- Holds the coiled supply cord of a display figure on its stand. Two are used, pointing outward, so the cord can also be wound round the pair.
- Cord: up to 6 mm thick, slipped in from the side without threading its end.
- Seat: a flat steel plate, 5 mm thick. Datum is a 5.5 mm hole in it, above an M5 thread that runs from 6.5 to 15 mm below the plate's top; the space below ends at 17.8 mm.
- A second hole of 5.6 mm lies 11 mm further outward.
- Load: someone trips on the cord and tugs the free end upward with 50 N.
- Sits near the floor, indoors, and gets kicked.
- 80 a year; no money for a tool.

The cord has to go in sideways, so this is an open horn and not an eye. A foot 22 mm long carries a horn that reaches another 22 mm, 9 mm above the plate, which passes a 6 mm cord easily.

Printed PA12 suits 80 a year without a tool, and it is tough enough for kicks. The horn is 14 mm wide and 5 mm thick at its root, and tapers to 3.5 mm. A 50 N tug at the tip gives 50 × 22 / (14 × 5² / 6) = 19 MPa, well under the material's 45 or so. A 3 mm radius eases the inner corner.

One countersunk M5 screw goes down through the full 14 mm of the foot. Alone it would let the horn swing, so a 5 mm peg, 3 mm long and slightly tapered, drops into the second hole.

The part in OpenSCAD (millimetres):

```openscad
// Cord cleat. An open horn: the adapter's cord is slipped under it from the side, or wound round the pair. The origin is at the foot's inner end, on the plate's top; the datum hole is at x = 7.5, and the horn points to +x.

$fn = 96;
eps = 0.01;

CLEAR = 5.5;  // for M5
SINK = 2.24;  // ISO 10642 head, in diameters
CLEAT = 44;
CLEAT_W = 14;
CLEAT_H = 14;
CLEAT_GAP = 9;
// from its inner end
CLEAT_FOOT = 22;
CLEAT_SCREW = 7.5;
CLEAT_PEG = 18.5;
PEG_D = 5;
PEG_H = 3;

function unit(v) = v / norm(v);

// The arc of radius r that rounds corner p between its neighbours a and b.
function arc(a, p, b, r) =
    let (
        u = unit(a - p),
        v = unit(b - p),
        half = acos(u * v) / 2,
        centre = p + unit(u + v) * r / sin(half),
        start = p + u * r / tan(half) - centre,
        from = atan2(start[1], start[0]),
        sweep = -sign(cross(u, v)) * (180 - 2 * half),
        steps = ceil($fn * abs(sweep) / 360)
    )
    [for (i = [0:steps]) centre + r * [cos(from + sweep * i / steps), sin(from + sweep * i / steps)]];

function xy(p) = [p[0], p[1]];

// A face through corners [x, y] or [x, y, radius].
module outline(points) {
    n = len(points);
    polygon([
        for (i = [0:n - 1])
            let (p = points[i])
            each len(p) == 3
                ? arc(xy(points[(i + n - 1) % n]), xy(p), xy(points[(i + 1) % n]), p[2])
                : [p]
    ]);
}

// A through hole, down from the origin, with its countersink.
module screw_hole(d, depth, sink) {
    sink_depth = (sink - d) / 2;
    translate([0, 0, -depth - eps])
        cylinder(d = d, h = depth + 2 * eps);
    translate([0, 0, -sink_depth])
        cylinder(r1 = d / 2, r2 = sink / 2 + eps, h = sink_depth + eps);
}

module peg() {
    translate([0, 0, -PEG_H])
        cylinder(r1 = PEG_D / 2 - 0.3, r2 = PEG_D / 2, h = PEG_H);
    cylinder(d = PEG_D, h = 1);
}

side = [
    [0, 0],
    [CLEAT_FOOT, 0],
    [CLEAT_FOOT, CLEAT_GAP, 3],
    [CLEAT, CLEAT_GAP, 2],
    [CLEAT, CLEAT_H - 1.5, 1],
    [CLEAT_FOOT, CLEAT_H],
    [0, CLEAT_H, 1.5]
];

difference() {
    union() {
        rotate([90, 0, 0])
            linear_extrude(height = CLEAT_W, center = true)
                outline(side);
        translate([CLEAT_PEG, 0, 0])
            peg();
    }
    translate([CLEAT_SCREW, 0, CLEAT_H])
        screw_hole(CLEAR, CLEAT_H, 5 * SINK);
}
```
